Block between the fingers and the drive housing of a robotic gripper. Datum: the hand's axis at the gripping face, z up, x toward the fixed finger.
- Above, at z 29: a flat plate, held by M4 screws at (23, ±23.5) and (-22, 0), with 3 mm dowels at (8, ±23.5).
- Below, at z 0: the fixed finger's base, 33 mm wide, from x 3. Its lip rises 5 mm against a side face at x 31. M3 screws enter it from above at (9, ±12.7) and (24, ±12.7); a 3 mm dowel sits at (9, 0).
- Two push rods are fitted from below and pass up through x 17.9 to 29.8, y ±4.6.
- Two 34 mm discs turn at (-22, ±34), up to z 4.5, on 17 mm necks that continue upward.
- The rods push the finger's base away from the plate with up to 570 N.
- Dry laboratory; 10 a year.

The two turning necks cut into the corners of any block wide enough for the M4 screws at y ±23.5, so I give the corners away. Grooves of 9 mm radius clear the necks by 0.5 mm, and 35 mm recesses, 5 mm deep, clear the discs.

Ten a year means milling from 6061 block, in two set-ups, then anodising. The block is 60 x 59 x 29 mm. A 43 x 36 mm pocket from above lightens it and lets a key reach the four M3 heads, which bear on an 8 mm floor. The 570 N falls mostly on the two M4 screws at x 23, about 290 N each, in threads 8 mm deep.

The rods' slot, 12.6 x 15 mm, runs the full height. It leaves only 1 mm of wall at x 31, where the lip bears. Under that wall is a relief 1.5 mm high.

The model, in OpenSCAD:

```openscad
// Palm.

$fn = 96;

eps = 0.01;

LEAD = 0.3;  // lead-in chamfer of the dowel holes
PRESS = 0.02;
RUN = 0.03;
PITCH = 0.7;  // M4
CLEARANCE = 3.4;  // M3
WIDE_CORNER = 2.6;
POCKET_R = 3.5;
PALM_LEFT = -29;
PALM_RIGHT = 31;
PALM_WIDTH = 59;
PALM_HEIGHT = 29;
SWIVEL_X = -22;
SWIVEL_Y = 34;
FIXED_X = 24.5;
TURRET_D = 34;
TURRET_TOP = 4.5;
TURRET_GAP = 0.5;
PALM_POCKET = [43, 36];
PALM_POCKET_X = 6.5;
PALM_FLOOR = 8;
ROD_WAY = [12.6, 15];  // slot for the fixed finger's push rods
ROD_WAY_X = -0.8;
BASE_SCREWS = [for (x = [9, 24], y = [-12.7, 12.7]) [x, y]];
BASE_DOWEL = [9, 0];
PALM_SCREWS = [[23, -23.5], [23, 23.5], [-22, 0]];
PALM_THREAD = 8;
PALM_DOWELS = [[8, -23.5], [8, 23.5]];
DOWEL_D = 3;
DOWEL_LENGTH = 8;
LEVER_ROOM_TOP = 1.5;
NECK_D = 17;
SWIVEL_ANGLE = atan2(SWIVEL_Y, SWIVEL_X);
SWIVEL_AXES = [[SWIVEL_X, -SWIVEL_Y], [SWIVEL_X, SWIVEL_Y]];


module on_top(points, z) {
    for (p = points)
        translate([p[0], p[1], z])
            children();
}

module underneath(points, z) {
    for (p = points)
        translate([p[0], p[1], z])
            rotate([180, 0, 0])
                children();
}

module hole(d, depth, lead = 0) {
    translate([0, 0, -depth])
        cylinder(h = depth + eps, d = d);
    if (lead > 0)
        translate([0, 0, -lead])
            cylinder(h = lead + eps, r1 = d / 2, r2 = d / 2 + lead + eps);
}

// How deep a blind thread is drilled.
function core_depth(depth) = depth + 2 * PITCH;

module blind_thread(d, depth) {
    hole(d, depth);
    hole(d - PITCH, core_depth(depth));
}

module blind_dowel_hole(d, depth, press = PRESS) {
    hole(d - press, depth, LEAD);
    hole(d - 0.2, depth + 0.6);
}

module rounded_rectangle(size, r) {
    offset(r = r)
        square([size[0] - 2 * r, size[1] - 2 * r], center = true);
}

module neck_slot() {
    hull()
        for (x = [0, NECK_D])
            translate([x, 0])
                circle(d = NECK_D + 2 * TURRET_GAP);
}

module palm() {
    difference() {
        linear_extrude(PALM_HEIGHT)
            difference() {
                translate([PALM_LEFT, -PALM_WIDTH / 2])
                    square([PALM_RIGHT - PALM_LEFT, PALM_WIDTH]);
                // the corners give way to the swivel necks
                for (way = [-1, 1])
                    translate([SWIVEL_X, way * SWIVEL_Y])
                        rotate(way * SWIVEL_ANGLE)
                            neck_slot();
            }

        underneath(SWIVEL_AXES, 0)
            hole(TURRET_D + 2 * TURRET_GAP, TURRET_TOP + TURRET_GAP);

        translate([PALM_POCKET_X, 0, PALM_FLOOR])
            linear_extrude(PALM_HEIGHT)
                rounded_rectangle(PALM_POCKET, POCKET_R);

        translate([FIXED_X + ROD_WAY_X, 0, -eps])
            linear_extrude(PALM_HEIGHT + 2 * eps)
                rounded_rectangle(ROD_WAY, WIDE_CORNER);

        // the rods' knees swing under the wall, behind the fixed base's lip
        translate([PALM_RIGHT - ROD_WAY[0] / 2, -ROD_WAY[1] / 2, -eps])
            cube([ROD_WAY[0], ROD_WAY[1], LEVER_ROOM_TOP + eps]);

        on_top(BASE_SCREWS, PALM_FLOOR)
            hole(CLEARANCE, PALM_FLOOR + eps);
        underneath([BASE_DOWEL], 0)
            hole(DOWEL_D + RUN, PALM_FLOOR + eps, LEAD);
        on_top(PALM_SCREWS, PALM_HEIGHT)
            blind_thread(4, PALM_THREAD);
        on_top(PALM_DOWELS, PALM_HEIGHT)
            blind_dowel_hole(DOWEL_D, DOWEL_LENGTH / 2);
    }
}

palm();
```
